For loading, a 250 kg vehicle is craned by four long-shank M12 eyes that screw in through its deck. Please design what they screw into. Assume that only two of the four carry the load.

Each eye's axis is 15 mm from the inner face of an aluminium side wall, 12 mm thick, and 31 mm from the face of a bulkhead. The deck is 8 mm thick, and its underside is level with the wall's top edge. When no eye is fitted, a flush M12 x 25 countersunk screw closes the hole, and its tip reaches 17 mm below the deck's underside. Spray reaches this place. We need 80 a year, four for each vehicle.

Two eyes share 250 x 9.81 N, so each block holds 1.23 kN. That is little, and the simplest piece will do: 30 mm square 6061 bar, sawn to 40 mm and welded to the side wall. Half of 30 mm puts the hole at the required 15 mm from the wall without any machining of the sides.

The 40 mm length gives two upright welds. With 3 mm throats they see 1,230 / (2 x 40 x 3) = 5 MPa in shear. The eye pulls 15 mm from the wall, which adds 1,230 x 15 / (2 x 3 x 40² / 6) = 11.5 MPa in bending. Together that is about 13 MPa, still little for welded 6061, which yields above 100 MPa.

One of these welds faces the bulkhead across a gap of 31 - 15 = 16 mm, 30 mm deep, where a torch hardly reaches. So the block is welded to the side wall before the wall meets the bulkhead.

The M12 thread is 24 mm deep, twice its diameter, because aluminium threads are weak and the eyes go in and out often. The flush screw's 17 mm fits too. The drilled hole ends about 11 mm above the bottom, so the block stays closed below. Such a hole can't drain, and steel seizes in wet aluminium, so the flush screw goes in with medium threadlocker, which fills the thread and keeps spray out. A small countersink leads the eye in.

CAD program (FreeCAD, mm):

```python
"""Lifting block. Takes a long-shank M12 eye through the deck, in place of the flush screw.

z = 0 at its lower end; its top, at z = 40, lies against the deck's underside.
"""

import FreeCAD as App
import Part
from FreeCAD import Vector

LIFT_SIDE = 30
LIFT_H = 40
PITCH = {3: 0.5, 4: 0.7, 5: 0.8, 6: 1, 8: 1.25, 10: 1.5, 12: 1.75}
DOWN = Vector(0, 0, -1)


def bore(piece, holes):
    """Cuts these tapped holes in the piece."""
    for at, along, d, depth, sink in holes:
        piece = piece.cut(Part.makeCylinder(d / 2, depth, at, along))
        piece = piece.cut(Part.makeCylinder((d - PITCH[d]) / 2, depth + 3 * PITCH[d], at, along))
        piece = piece.cut(Part.makeCone(sink / 2, d / 2, (sink - d) / 2, at, along))
    return piece.removeSplitter()


# at, along, d, depth, sink
LIFT_HOLES = [(Vector(0, 0, LIFT_H), DOWN, 12, 24, 13)]

block = Part.makeBox(LIFT_SIDE, LIFT_SIDE, LIFT_H, Vector(-LIFT_SIDE / 2, -LIFT_SIDE / 2, 0))

result = bore(block, LIFT_HOLES)
Part.show(result)
```
